- Five earth wires in a transformer need seven screw points between them, on painted steel walls and doors. One design serves all.
- Wall: flat steel, 2 mm thick in six places and 5 mm in one. The lug is fixed to it permanently.
- Wire: 6 or 16 mm² copper with an M6 ring terminal, clamped by an M6 screw and nut through the lug.
- The screw's axis runs parallel to the wall, 42 mm from it, where the wires are led.
- Both screw head and nut must be open to a spanner.
- Resistance from screw to wall below 1 mΩ.
- Six work in a damp outdoor cabinet, one in hot transformer oil.
- 2,100 a year.

The contact under the ring terminal must stay bare and still not rust, which rules out painted mild steel. I choose stainless 304, although it conducts poorly, because the path is short, about 55 mm along tab and foot to welds in the middle of the foot's flat: 0.72 µΩ·m × 55 mm / (24 × 3 mm²) gives 0.55 mΩ.

The lug is a simple angle in 3 mm sheet, 24 mm wide. A foot 30 mm high lies flat on the wall for spot welds. The tab carries a 6.6 mm hole and runs 12 mm past it. Its free corners are rounded to 8 mm, as hands work near them.

With 39 mm between the screw's axis and the foot, a socket fits over the head, and the nut below is free as well.

One laser cut and one fold make it, with no machining.

The model, in build123d:

```python
"""Bond lug. The origin is on the screw's axis, at the tab's lower face; the wall is at x = -42, and the foot rises along +z."""

from build123d import *

CLEAR = {5: 5.5, 6: 6.6, 8: 9, 10: 11, 12: 13.5, 16: 17}
LINK_T = 3
SHEET_LUG_NOSE = 12
SHEET_LUG_FOOT = 30
BOND_LUG_L = 42


def outline(corners, plane=Plane.XY):
    """A polygon of (u, v) or (u, v, corner radius)."""
    points = [c[:2] for c in corners]
    if sum(a[0] * b[1] - a[1] * b[0] for a, b in zip(points, points[1:] + points[:1])) < 0:
        points.reverse()
    with BuildSketch(plane) as sketch:
        Polygon(*points, align=None)
        for corner in corners:
            if len(corner) > 2 and corner[2]:
                fillet(sketch.vertices().sort_by_distance((*corner[:2], 0))[0], corner[2])
    return sketch.sketch


def folded(path, t, plane=Plane.XY, r=None):
    """The section of a sheet along its middle line, bent square at each point; the inside radius is r, or one thickness."""
    r = r or t
    points = [Vector(p) for p in path]
    lefts = [Vector(a.Y - b.Y, b.X - a.X).normalized() for a, b in zip(points, points[1:])]
    faces = {1: [], -1: []}
    for point, before, after in zip(points, lefts[:1] + lefts, lefts + lefts[-1:]):
        turn = before.cross(after).Z
        for side, corners in faces.items():
            corner = point + (before + after) * (side * t / 2 / (1 + before.dot(after)))
            corners.append((corner.X, corner.Y, 0 if abs(turn) < 0.01 else r if turn * side > 0 else r + t))
    return outline(faces[1] + faces[-1][::-1], plane)


reach = BOND_LUG_L
width = 24
hole = CLEAR[6]

m = LINK_T / 2
with BuildPart() as lug:
    extrude(folded([(SHEET_LUG_NOSE, m), (m - reach, m), (m - reach, SHEET_LUG_FOOT)], LINK_T, Plane.XZ), width / 2, both=True)
    fillet(lug.edges().filter_by(Axis.Z).group_by(Axis.X)[-1], 8)
    Hole(hole / 2)

result = lug.part
```
